- Number: 25 a year.
- Job: carry torque from the tilt reducer of a saw's head to the cradle that holds the spindle, and keep the two in line.
- Datum: face of the reducer's output flange, on the tilt axis.
- The output flange is 110 mm in diameter. It has a central bore of 40 mm, 6 mm deep, and six M10 threads on an 80 mm circle.
- The cradle plate's face is 45 mm away and parallel. It has a 40 mm bore and six holes on the same circle, sunk from the far side for screw heads.
- Torque: 460 N m steady, 900 N m peak, both ways, without play.
- Water and slurry reach it.

Reversing torque would work a key loose, so the joint relies on friction. Six long M10 screws pass from the cradle through the hub into the reducer and clamp all three. At 45 kN each and a friction of 0.12, they hold 6 x 45 kN x 0.12 x 0.04 m = 1,300 N m, against a peak of 900.

The hub is a solid disc 45 mm long, as wide as the output flange at 110 mm. That leaves 9.5 mm of steel outside the 11 mm screw holes. A 39.96 mm pilot on each end, 6 mm long at the cradle and 5 mm at the reducer, centres the parts before the screws are tightened. The reducer's pilot stays 1 mm off the floor of its bore.

C45 is turned in two chuckings and drilled. Nickel plating keeps rust off without the thickness of paint between clamped faces.

CAD program (CadQuery, mm):

```python
"""Drive hub."""

import cadquery as cq

SPIGOT_PLAY = 0.04
A_FACE_X = 170
HUB = 110
SPINDLE = (200, 190)
CRADLE = (320, 140, 25)
CRADLE_PILOT = 40
CLEARANCE = {3: 3.4, 5: 5.5, 6: 6.6, 8: 9, 10: 11, 12: 13.5, 16: 17.5}

CRADLE_X = SPINDLE[0] / 2 + CRADLE[2]
HUB_LENGTH = A_FACE_X - CRADLE_X


def hub_profile():
    pilot, z = CRADLE_PILOT / 2 - SPIGOT_PLAY / 2, -HUB_LENGTH
    return [(0, z - 6), (pilot - 1, z - 6), (pilot, z - 5), (pilot, z), (HUB / 2 - 1, z), (HUB / 2, z + 1), (HUB / 2, -1), (HUB / 2 - 1, 0)]


pilot = CRADLE_PILOT / 2 - SPIGOT_PLAY / 2
hub = (
    cq.Workplane("XZ")
    .polyline([*hub_profile(), (pilot, 0), (pilot, 4), (pilot - 1, 5), (0, 5)])
    .close()
    .revolve(360, (0, 0, 0), (0, 1, 0))
    .copyWorkplane(cq.Workplane("XY"))
    .polarArray(80 / 2, 0, 360, 6)
    .hole(CLEARANCE[10])
)

result = hub
```
